The top yoke closes the magnetic circuit of a three-limb transformer core. It is built in place after the coils have been lowered over the limbs.

1. Limb axes are 520 mm apart; the datum is the middle one.
2. Each limb is a stepped stack, symmetric about its mid-plane. Strip widths are 225, 210, 190, 165, 135 and 105 mm, out to 35, 53, 70, 84, 97 and 106 mm from that plane. The limbs' ends will be cut to suit your joint.
3. Flux comes from 14.43 V a turn at 50 Hz. Loss matters more than anything else.
4. An earthing strip of copper, 30 × 1 mm, must be gripped 40 mm deep from the top, 150 mm left of the datum and 102 mm behind the mid-plane.
5. Clamps press the stack from front and rear with 40 kN.
6. 300 a year.

Loss decides the material: grain-oriented steel, 0.23 mm thick, sheared into strips and stacked. I keep the limbs' six widths, so the section stays at 386 cm² net and the flux density at 14.43 / (4.44 × 50 × 0.0386) = 1.68 T.

This steel carries flux well only along its grain, so square joints would waste it. The ends are mitred at 45°, and a V notch in the lower edge, reaching the yoke's centreline, takes the middle limb. The strips are laid in pairs, and in every second pair the joints are set off by 6 mm, so that a gap in one pair lies beside whole steel in the next. A shift only from packet to packet would help only the sheets at a packet's faces: the middle packet is 70 mm thick, and with all its gaps in line most of its flux would have to cross air, which costs magnetising current and loss. The limbs' ends must be cut to alternate in the same pairs: where the yoke's strips are the longer ones, the outer limbs' strips end 6 mm lower, and the middle limb's point stands 6 mm higher.

Separate strips also let the yoke be laced in over the coils. The earthing strip lies between sheets in the rear packet, in a gap 30 mm wide, 1 mm thick and 40 mm deep. Clamp pressure then holds it, with no hole in the yoke.

The model, in FreeCAD:

```python
"""Upper yoke."""

import FreeCAD as App
import Part
from FreeCAD import Vector

PITCH = 520
STEPS = ((225, 35), (210, 53), (190, 70), (165, 84), (135, 97), (105, 106))  # strip width, half stack
LAP = 6  # how far the mitres of every second lay are set off from the corner
LAY_T = 0.474  # a lay is two sheets of 0.23, which fill 97% of the stack
STRAP_T = 1
STRAP_W = 30
STRAP_Y = 102
STRAP_TUCK = 40
TAIL_X = -150


def stacked(outline):
    """Lays of mitred strips, stacked along y; outline(h, lap) is the strip of half width h."""
    # The joints shift from lay to lay, through every packet and across the mid-plane
    front, rear = [], []
    for k, (width, half) in enumerate(STEPS):
        under = STEPS[k - 1][1] if k else 0
        count = round((half - under) / LAY_T)
        t = (half - under) / count
        for n in range(count):
            odd = len(front) % 2
            for lays, y, lap in ((front, -under - n * t, LAP * odd), (rear, under + (n + 1) * t, LAP * (1 - odd))):
                points = [Vector(x, y, z) for x, z in outline(width / 2, lap)]
                face = Part.Face(Part.makePolygon(points + points[:1]))
                lays.append(face.extrude(Vector(0, -t, 0)))
    return front[0].multiFuse(front[1:] + rear)


def yoke_strip(h, lap):
    end = PITCH + lap
    return [(end + h, h), (-end - h, h), (h - end, -h), (-h - lap, -h), (0, lap), (h + lap, -h), (end - h, -h)]


def make_lower_yoke():
    return stacked(yoke_strip)


def make_upper_yoke():
    strips = make_lower_yoke()
    # The earthing strip is laid in between two sheets as they are laced, and the clamps' pressure then holds it
    tail = Part.makeBox(
        STRAP_W, STRAP_T, STRAP_TUCK,
        Vector(TAIL_X - STRAP_W / 2, STRAP_Y, STEPS[-1][0] / 2 - STRAP_TUCK),
    )
    return strips.cut(tail)


result = make_upper_yoke()
Part.show(result)
```
